Hand lever for a toggle clamp that holds down the lid of a mixing bowl; 60 a year. Datum: the fixed pivot's axis, with the clamp shut; "out" is away from the bowl.

- The pivot is a 5 mm pin across a fork 12.2 mm wide.
- A wave washer, 10 mm outside and 0.5 mm flattened, goes between lever and fork so that an open lever stays put.
- The knee pin, 4 mm, lies 4 mm out and 12.4 mm up. The lever holds it fast, and a link 3.04 mm thick with an 8.5 mm eye turns on it.
- Shut, the lever rests on an upright face 4.5 mm inward of the pivot and 9 to 14 mm below it. After 70° its knee end meets a face 14.8 mm inward.
- A bought grip, 35 mm long, has a socket of 4.9 × 7.9 mm, 32 mm deep.

A hand pushes with up to 100 N at the grip's end. It is washed daily.

The two stops set the outline. A flank 4.5 mm from the pivot and a knee end of 4.5 mm radius touch them exactly at 0 and 70°. The rest follows as a bar 9 mm wide and 12 mm thick, which runs in the fork with 0.2 mm of play.

The knee end is slotted 3.24 mm wide for the link, deep enough to leave 2.6 mm under its eye. The pivot hole is 5.1 mm so that it turns; the knee hole is 3.98 mm so that it grips its pin. A recess of 11 × 0.6 mm takes the flattened washer.

Below, the bar narrows to a tang of 5 × 8 mm for the grip. With 100 N at 35 mm, the bending stress is 3,500/33.3 = 105 MPa, which 304 stainless carries. The forked, stepped shape is milled from bar, nearly all in one set-up, then tumbled and polished for washing.

The model, in CadQuery:

```python
"""Clamp lever, drawn shut. The origin is on the bowl's axis, level with the top of its rim; x points out and z up, so the pivot's axis lies at x = 166, z = -32."""

import math

import cadquery as cq

SHEET_3 = 3.04
DOWEL_PRESS = 0.02
CUTTER_R = 3.3
SIDE_PLAY = 0.2
CLAMP_W = 12
CLAMP_LUG_W = 24
EYE_R = 4.5
PIVOT_D = 5
LINK_PIN_D = 4
PIN_PLAY = 0.1
LEVER_FORK = -26.5
TANG_AT = -48
TANG_W = 8
KNEE_PIN = (170, -19.6)
LEVER_PIN = (166, -32)
WAVE_SEAT = 11
WAVE_SUNK = 0.6


def slot(a, b, width):
    dx, dz = b[0] - a[0], b[1] - a[1]
    return (
        cq.Workplane("XZ")
        .center((a[0] + b[0]) / 2, (a[1] + b[1]) / 2)
        .slot2D(math.hypot(dx, dz) + width, width, math.degrees(math.atan2(dz, dx)))
    )


def pocket(w, h, length, *places):
    return cq.Workplane("XY").pushPoints(places).box(w, h, length, centered=(True, True, False))


def cross_holes(d, *pins):
    return cq.Workplane("XZ").pushPoints(pins).circle(d / 2).extrude(CLAMP_LUG_W / 2, both=True)


r, z = LEVER_PIN
half = [(EYE_R, z), (EYE_R, TANG_AT + 3.5), (2.5, TANG_AT + 1.5), (2.5, TANG_AT - 32)]
blade = (
    cq.Workplane("XZ")
    .polyline([(r + side * x, y) for side in (-1, 1) for x, y in half[::-side]])
    .close()
    .extrude(CLAMP_W / 2, both=True)
)
blade = blade.edges("|Y").edges(">>Z[1]").fillet(CUTTER_R)
blade = blade.edges("|Y").edges("<Z").fillet(1)

wave_seat = (
    cq.Workplane("XZ", origin=(0, -CLAMP_W / 2, 0))
    .center(r, z)
    .circle(WAVE_SEAT / 2)
    .extrude(-WAVE_SUNK)
)

result = (
    slot(LEVER_PIN, KNEE_PIN, 2 * EYE_R)
    .extrude(CLAMP_W / 2, both=True)
    .union(blade)
    .cut(pocket(2 * EYE_R, CLAMP_W, 32, *[(r, k * (CLAMP_W + TANG_W) / 2, TANG_AT - 32) for k in (-1, 1)]))
    .cut(pocket(30, SHEET_3 + SIDE_PLAY, 20, (r, 0, LEVER_FORK)))
    .cut(wave_seat)
    .cut(cross_holes(PIVOT_D + PIN_PLAY, LEVER_PIN))
    .cut(cross_holes(LINK_PIN_D - DOWEL_PRESS, KNEE_PIN))
)
```
